Two of these carry a prosthetic hand's upright aluminium frame on its wrist hinge, one each side of the middle. Please design one that serves both sides.

Datum: z = 0 is the floor of the pocket in the nylon wrist plate on which the piece stands; y = 0 is the frame's front face, with y positive to the back. The pocket is 8.4 mm wide and runs from y = -14.7 to 9.7.

The frame is 4.5 mm thick here, and its foot ends at z = 4. M3 × 10 screws come through it from behind at z = 8 and 14.5. Below the 2 mm plate floor lies the hinge's leaf, tapped M3 at y = -10 and y = 5.5; these screws go in from above, before the frame is fitted.

The worst case is 80 N pushing the hand backward at z = 115, shared by both pieces. The nylon plate must not carry this bending. Yearly need: 200.

An angle piece takes the bending from the frame to the hinge and leaves the nylon plate only squeezed between them. It is milled from 6061-T6, and it is symmetrical about its middle, so one part fits both sides.

The sole is 8 × 24 mm and 4 mm thick, which brings it level with the frame's foot. Its two screws stand 15.5 mm apart. They are countersunk because the frame's foot stands over part of the rear head.

The upright is 5.5 mm thick and reaches z = 18. That thickness is what an M3 × 10 screw has left after 4.5 mm of frame, so the thread is used in full.

The weakest section lies at the lower tapped hole, where 5 mm of width remains. The moment there is 80 × 0.107 / 2 = 4.3 N m, and the modulus 5 × 5.5² / 6 = 25 mm³: about 170 MPa against a yield of 240.

The part in build123d (millimetres):

```python
"""Wrist bracket. Takes the frame's bending load straight to two screws in the wrist hinge.

Here z = 0 is the underside of the wrist plate, 2 below the pocket's floor, and y = 0 lies 7.5 in front of the frame's front face.
"""

from build123d import *

WRIST_Y = 4  # the wrist's axis lies toward the back of the hand
FOOT_X = 11  # the two brackets, and the screws that hold them on the hinge's two leaves
NECK_SCREWS = [(x, y) for x in (-FOOT_X, FOOT_X) for y in (-6.5, 9)]
PLATE_H = 6
FRAME_Y = 7.5
FOOT_W, FOOT_FRONT, FOOT_H, SOLE_T, SOLE_ENDS = 8, 2, 20, 4, (-7, 17)  # a bracket's upright, and its sole in the wrist plate
FOOT_SCREWS = [(x, z) for x in (-FOOT_X, FOOT_X) for z in (10, 16.5)]
COUNTERSUNK = {2: (4.48, 1.24, 1.3), 3: (6.72, 1.86, 2)}  # ISO 10642
CLEAR = {1.6: 2, 2: 2.4, 2.5: 2.9, 3: 3.4}
CUT = Mode.SUBTRACT


def rod(d, start, end, mode=Mode.ADD):
    way = Vector(end) - Vector(start)
    add(Solid.make_cylinder(d / 2, way.length, Plane(origin=start, z_dir=way)), mode=mode)


def block(xs, ys, zs, mode=Mode.ADD):
    add(Solid.make_box(xs[1] - xs[0], ys[1] - ys[0], zs[1] - zs[0], Plane(origin=(xs[0], ys[0], zs[0]))), mode=mode)


with BuildPart() as bracket:
    with BuildSketch(Plane.XY.offset(PLATE_H - SOLE_T)):
        with Locations((0, sum(SOLE_ENDS) / 2)):
            RectangleRounded(FOOT_W, SOLE_ENDS[1] - SOLE_ENDS[0], 1)
    extrude(amount=SOLE_T)
    block((-FOOT_W / 2, FOOT_W / 2), (FOOT_FRONT, FRAME_Y), (PLATE_H, FOOT_H))
    with Locations(*[(0, y + WRIST_Y, PLATE_H) for _, y in NECK_SCREWS[:2]]):
        CounterSinkHole(CLEAR[3] / 2, COUNTERSUNK[3][0] / 2, SOLE_T + 1, 90)
    for _, z in FOOT_SCREWS[:2]:
        rod(3, (0, FOOT_FRONT, z), (0, FRAME_Y, z), CUT)

result = bracket.part
```
